In a floor robot that is sent by parcel, this cover keeps a 200 g battery pack in its place. Heights are from the floor, x and y from the pack's centre. The pack is 37 wide in x and 70 long in y, and stands from z 12.5 to z 49.5; its lead leaves at the +y end at z 19. Ribs on the robot's floor stand round its foot, 0.3 clear of it, and end at z 23.8, with a gap for the lead. A foam strip 1.5 thick goes on top of it. Two bosses, at (−24.8, −3) and (24.8, −31), end at z 24 and take 2.9 mm screws. The main board's underside is at z 54. An arm of it lies over the pack from y −36 to y 39, but its nearest screw is at y −43, so it needs support here against hands that push plugs in. 50,000 a year.

The ribs hold only the pack's foot sideways. A strap would hold it down but leave its upper part free to lean, and the board without a prop, so this is a box, open below, with 0.4 mm round the pack at its mouth and 1.6 mm walls. It is moulded in ABS with the draft opening downward, which also helps it over the pack.

The ceiling is at z 50.5. That leaves 1 mm for the 1.5 mm foam, which is squeezed by a third and takes up the pack's tolerance without pressing hard on the cells. The walls end at z 24, above the lead and 0.2 mm above the ribs.

Two ears, 2 thick, reach out to the bosses on opposite sides of the box. The roof is 1.5 thick and stops 2 mm under the board, clear of soldered leads. From it two 3 mm pegs rise to the board at y 21.4, toward the free end of its arm. The roof has nine cross slots.

CAD program (CadQuery, mm):

```python
"""Battery cover. Presses the pack to the floor through a foam pad, and props the main board."""

import math
import cadquery as cq

WALL, THIN, DRAFT = 2.5, 2.0, 0.6
CLEAR = 3.2
BELLY = 10
FLOOR = BELLY + WALL
BATTERY_AT, BATTERY_W, BATTERY_L, BATTERY_PAD = (-34.2, -45), 37, 70, 1.5
BATTERY_SCREWS, BATTERY_SEAT = [(-59, -48), (-9.4, -76)], 24
BOARD_Z = 54


def rect(width, length, r):
    return cq.Sketch().rect(width, length).vertices().fillet(r)


def tab(x, y, r0=4, r1=3.6):
    """A screw tab, narrowing from r0 at the middle of the cover to r1 round the screw."""
    side = math.copysign(1, x)
    c = (r0 - r1) / abs(x)
    s = math.sqrt(1 - c**2)
    return (
        cq.Workplane("XY", origin=(0, 0, BATTERY_SEAT))
        .moveTo(side * r0 * c, y - r0 * s)
        .lineTo(x + side * r1 * c, y - r1 * s)
        .threePointArc((x + side * r1, y), (x + side * r1 * c, y + r1 * s))
        .lineTo(side * r0 * c, y + r0 * s)
        .close()
        .extrude(THIN)
    )


w, l, top = BATTERY_W / 2 + 0.4, BATTERY_L / 2 + 0.4, FLOOR + BATTERY_W + BATTERY_PAD * 2 / 3
screws = [(x - BATTERY_AT[0], y - BATTERY_AT[1]) for x, y in BATTERY_SCREWS]

seat = cq.Workplane("XY", origin=(0, 0, BATTERY_SEAT))
cover = seat.placeSketch(rect(2 * (w + 1.6), 2 * (l + 1.6), 2.6)).extrude(top + 1.5 - BATTERY_SEAT, taper=DRAFT)
for x, y in screws:
    cover = cover.union(tab(x, y))

pocket = seat.placeSketch(rect(2 * w, 2 * l, 1)).extrude(top - BATTERY_SEAT, taper=DRAFT)
cover = cover.cut(pocket)

props = (
    cq.Workplane("XY", origin=(0, 0, top + 1))
    .pushPoints([(w - 4, l - 14), (4 - w, l - 14)])
    .circle(3 / 2)
    .extrude(BOARD_Z - top - 1, taper=DRAFT)
)
cover = cover.union(props)

vents = (
    cq.Workplane("XY", origin=(0, 0, top))
    .pushPoints([(0, y) for y in range(-28, 29, 7)])
    .rect(22, 3)
    .extrude(1.5)
    .edges("|Z")
    .fillet(1)
)
holes = seat.pushPoints(screws).circle(CLEAR / 2).extrude(THIN)

result = cover.cut(vents).cut(holes)
```
